- A glossy eye for a small toy dinosaur. It doesn't light up.
- Each toy has two, so 600,000 a year. One shape must serve left and right.
- Datum: the centre of the almond in the ABS head's socket at which the eye's rim lies, a little below the head's skin.
- The almond is 4.48 mm long and 3.28 high, pointed at both ends and the same above and below.
- From there the socket is 1 mm deep. Its walls slope in at 35 degrees from the axis, to a floor of 3.08 x 1.88 mm.
- Outward the walls flare on at the same slope to the head's skin, 0.2 to 0.3 mm further at the almond's points and 0.5 to 0.6 mm at its lids. The mouth there is about 4.8 x 4.1 mm.
- Children will pick at it with their nails, so it must offer them no edge.
- It should catch the light from the front and from the side.

A nail needs a gap or a step, so the eye's rim fills the almond almost completely: 4.4 x 3.2 mm, 0.04 mm smaller all round. From that rim a low dome rises 0.8 mm. It leaves no square edge to pick at, and gives a highlight from most directions. The socket's flare leaves an open groove round the dome, but at the bottom of it a nail finds only the 0.04 mm gap.

The back follows the socket's 35 degree slope, so the eye centres itself when it is pushed in. It is only 0.6 mm deep in a 1 mm socket. The 0.4 mm behind it takes the glue and the stub of the gate, which is on the back so that the visible face stays clean.

ABS in amber needs no paint, takes a gloss from a polished mould, and bonds well to the ABS head. The widest outline is at the rim, so the injection mould parts there. The almond is symmetrical both ways, and the same piece fits either side.

The part in FreeCAD (millimetres):

```python
"""Eye."""

import math
import FreeCAD as App
import Part
from FreeCAD import Vector

EYE_SIZE = (2.2, 1.6)
EYE_RISE = 0.8
EYE_SINK, EYE_TAPER = 1, 35  # the eye's back is a cone, so that its socket draws off sideways
tan = lambda degrees: math.tan(math.radians(degrees))
way = lambda degrees: Vector(math.cos(math.radians(degrees)), 0, math.sin(math.radians(degrees)))  # in the centre plane, up from +x


def almond(z, long, high):
    """The outline of an eye: two lids that meet in its corners."""
    lids = []
    for side in (1, -1):
        lid = Part.BezierCurve()
        lid.setPoles([Vector(side * x * long, side * y * high, z) for x, y in ((-1, 0), (-0.5, 4 / 3), (0.5, 4 / 3), (1, 0))])
        lids.append(lid.toShape())
    return Part.Wire(lids)


def eye_cone(more, top, deep=EYE_SINK):
    sections = [(z, more + z * tan(EYE_TAPER)) for z in (-deep, top)]
    return Part.makeLoft([almond(z, EYE_SIZE[0] + grown, EYE_SIZE[1] + grown) for z, grown in sections], True, True)


back = eye_cone(0, 0, EYE_SINK - 0.4)
front = Part.makeLoft([almond(EYE_RISE * way(a).z, *(half * way(a).x for half in EYE_SIZE)) for a in (0, 25, 50, 70, 85)], True, False, False, 8)
eye = back.fuse(front).removeSplitter()

result = eye
Part.show(result)
```
